- Carries vacuum from a housing floor near 40 °C up to a plate at 150 °C (250 °C at most), and clamps the hot stage down.
- Datum: lower face of the copper washer (8 x 12 x 1) under the plate, z 0, up positive.
- Plate: M8x1 thread, z 1 to 10. A 15 mm bore surrounds the joint, z -10 to 9.
- Floor: 8 mm bore, z -36.8 to -60.3, widened to 9.2 mm round the vacuum port at z -52.0, over 3 mm each way. Seals: O-rings 6x1.
- Under the floor: M6 washer, two disc springs, M6 lock nut ending at z -70.6. Clamp force about 450 N cold, up to 600 N hot. The space ends at z -73.8.
- Must not turn while the nut is tightened, and should leak little heat.
- 100 a year.

Stainless 303 conducts little heat, holds vacuum and turns freely. The bolt comes from 12.7 mm hexagon bar, whose 14.7 mm corners still fit the 15 mm bore.

The shank is 7.95 mm with a 3 mm bore. Over the 31.8 mm from head to floor it passes 16 x 43e-6 x 110 / 0.0318 = 2.4 W at 110 K.

The bore is gun-drilled from the top and stops just below the port, so the tail stays solid. A 1.5 mm cross hole opens into a waist groove, and air can enter from any side. O-ring grooves 4.5 mm above and below lie clear of the widened part. Their 6.45 mm roots give 22% squeeze.

The shank ends at z -59.5, inside the floor, so the washer bears on the floor and not on the bolt. Below it is an M6 tail. Its 4.7 mm undercut is the weakest section: 600 N gives 35 MPa. A 3 mm hexagon socket in the end holds the bolt against the nut.

CAD program (build123d, mm):

```python
"""Hollow bolt."""

from math import radians, tan
from build123d import *

BASE_T = 10
FLOOR_TOP = 34
PLATE_BOSS_H = 8
BLOCK_T = 19
SHIELD_T = 0.76
POST_H = 21
SPACER_H = 5
BOLT_D = 8
BOLT_THREAD = 8.5
BOLT_SHANK = 59.5
BOLT_L = 72.5
TAIL_D = 6
HEAD_AF, HEAD_H, SOCKET_AF, SOCKET_H = 12.7, 5, 3, 3  # a key in the tail holds it against the lock nut
GUIDE_D, BOLT_ROOT, BOLT_BORE, WAIST_W, SEAL_STEP, SUMP = 8, 6.45, 3, 2.6, 4.5, 2.5
COPPER_T = 1
GROOVE_W, PLAY = 1.3, 0.05  # for O-rings of 1 mm cord
VALVE_H = 24
PASSAGE_DROP = 5.2
Z_FLOOR = BASE_T + FLOOR_TOP
Z_SHIELD = Z_FLOOR + POST_H
Z_BLOCK = Z_SHIELD + SHIELD_T + SPACER_H
Z_PLATE = Z_BLOCK + BLOCK_T
Z_BOLT = Z_PLATE - PLATE_BOSS_H - COPPER_T
WAIST = BASE_T + VALVE_H - PASSAGE_DROP - Z_BOLT
BOLT_SEALS = [WAIST + SEAL_STEP, WAIST - SEAL_STEP]
CUT = Mode.SUBTRACT


def turned(*outline):
    """The outline of (diameter, z) corners, revolved about z."""
    with BuildPart() as solid:
        with BuildSketch(Plane.XZ):
            Polygon(*[(d / 2, z) for d, z in outline], align=None)
        revolve(axis=Axis.Z)
    return solid.part


def ring(d, bore, z0, z1):
    return turned((bore, z0), (d, z0), (d, z1), (bore, z1))


def hexagon(af, z0, z1):
    with BuildPart() as solid:
        with BuildSketch(Plane.XY.offset(z0)):
            RegularPolygon(af / 2, 6, major_radius=False)
        extrude(amount=z1 - z0)
    return solid.part


def drill_point(d):
    return d / 2 / tan(radians(59))


def drilled(d, depth):
    return turned((0, 0), (0, -depth - drill_point(d)), (d, -depth), (d, 0))


def below(spots, z=0):
    return [Pos(x, y, z) * Rot(180, 0, 0) for x, y in spots]


BOLT_OUTLINE = [(TAIL_D - 1.4, -BOLT_L), (TAIL_D, 0.7 - BOLT_L), (TAIL_D, -BOLT_SHANK), (GUIDE_D - 1, -BOLT_SHANK), (GUIDE_D - PLAY, 1 - BOLT_SHANK), (GUIDE_D - PLAY, -HEAD_H)]
BOLT_NOSE = [(BOLT_D - 1.4, BOLT_THREAD), (BOLT_D, BOLT_THREAD - 0.7), (BOLT_D, 0)]
BOLT_GROOVES = [(TAIL_D - 1.3, -BOLT_SHANK - 1, 2), (BOLT_ROOT, WAIST, WAIST_W), *[(BOLT_ROOT, z, GROOVE_W) for z in BOLT_SEALS], (BOLT_D - 1.3, 1.4, 1.6)]
BOLT_DEPTH = BOLT_THREAD - WAIST + SUMP

with BuildPart() as bolt:
    add(turned((0, -BOLT_L), *BOLT_OUTLINE, *BOLT_NOSE[::-1], (0, BOLT_THREAD)))
    add(hexagon(HEAD_AF, -HEAD_H, 0))
    for root, z, width in BOLT_GROOVES:
        add(ring(HEAD_AF, root, z - width / 2, z + width / 2), mode=CUT)
    with Locations((0, 0, BOLT_THREAD)):
        add(drilled(BOLT_BORE, BOLT_DEPTH), mode=CUT)
    with Locations(below([(0, 0)], -BOLT_L)):
        add(drilled(SOCKET_AF - 0.1, SOCKET_H + 0.5), mode=CUT)
        add(hexagon(SOCKET_AF, -SOCKET_H, 0), mode=CUT)
    with Locations(Plane.YZ * Pos(0, WAIST)):
        Hole(1.5 / 2)

result = bolt.part
```
